Nine leads, 2 to 3 mm thick, climb through the open waist of a robot, across the view of its laser scanner.

- Lower deck: 2 mm thick. Upper deck: 3 mm thick, 15 mm above it. Each has a 26 mm hole, the two in line.
- The scanner stands 166 mm away and sees whatever fills the gap, so the leads must be covered, and the cover must be slim and dark.
- The leads are drawn through with their small plugs and must not chafe on the decks' edges.
- The upper deck is lowered on last and clamped elsewhere; it puts no load on this piece.
- 1,000 a year.

A short tube covers the leads and lines both deck holes at once. I turn it from black acetal rod. It is smooth against cable jackets, dark right through, and needs no paint. At 1,000 a year a mould isn't worth having for so plain a shape.

The ends are 25.7 mm spigots, 3 mm long, loose in the 26 mm holes. Between them a 30 mm collar, 15 mm long, fills the gap. Once the upper deck is on, the collar can't leave, so there are no screws.

The collar is kept as slim as a usable shoulder allows. At 166 mm a 30 mm tube hides about 10° from the scanner.

The 22 mm bore has 380 mm² for about 48 mm² of leads, so plugs pass one after another. That leaves under 2 mm of wall in the spigots, enough for a piece that carries nothing. Both mouths are chamfered for the leads.

The part in FreeCAD (millimetres):

```python
"""Cable duct."""

import FreeCAD as App
import Part
from FreeCAD import Vector

CHAMFER = 0.5
DUCT_OUT, DUCT_IN = [(25.7, 3), (30, 18), (25.7, 21)], [(22, 21)]


def contour(steps, inside=False, edge=CHAMFER):
    """(diameter, z) along a stepped surface, with a chamfer at each end and each proud corner, and a slow lead onto a press seat."""
    way, points, start = (1 if inside else -1), [], 0
    for k, (d, end) in enumerate(steps):
        before, after = [way * (steps[j][0] - d) if 0 <= j < len(steps) else 9 for j in (k - 1, k + 1)]
        c0, c1 = [min(edge, (end - start) / 4) if gap > 1.9 else 0 for gap in (before, after)]
        points += [(d + way * 2 * c0, start), (d, start + c0)] if c0 else [(d, start)]
        points += [(d, end - c1), (d + way * 2 * c1, end)] if c1 else [(d, end - 1 if -0.1 < after < 0 else end)]
        start = end
    return points


def turned(outside, inside=None, edge=CHAMFER):
    bore = contour(inside, True, edge * 0.6)[::-1] if inside else [(0, outside[-1][1]), (0, 0)]
    return spun(*contour(outside, edge=edge), *bore)


def spun(*points):
    """A solid of revolution about z from (diameter, z) points."""
    profile = [Vector(d / 2, 0, z) for d, z in points]
    face = Part.Face(Part.makePolygon(profile + profile[:1]))
    return face.revolve(Vector(0, 0, 0), Vector(0, 0, 1), 360)


duct = turned(DUCT_OUT, DUCT_IN)

result = duct
Part.show(result)
```
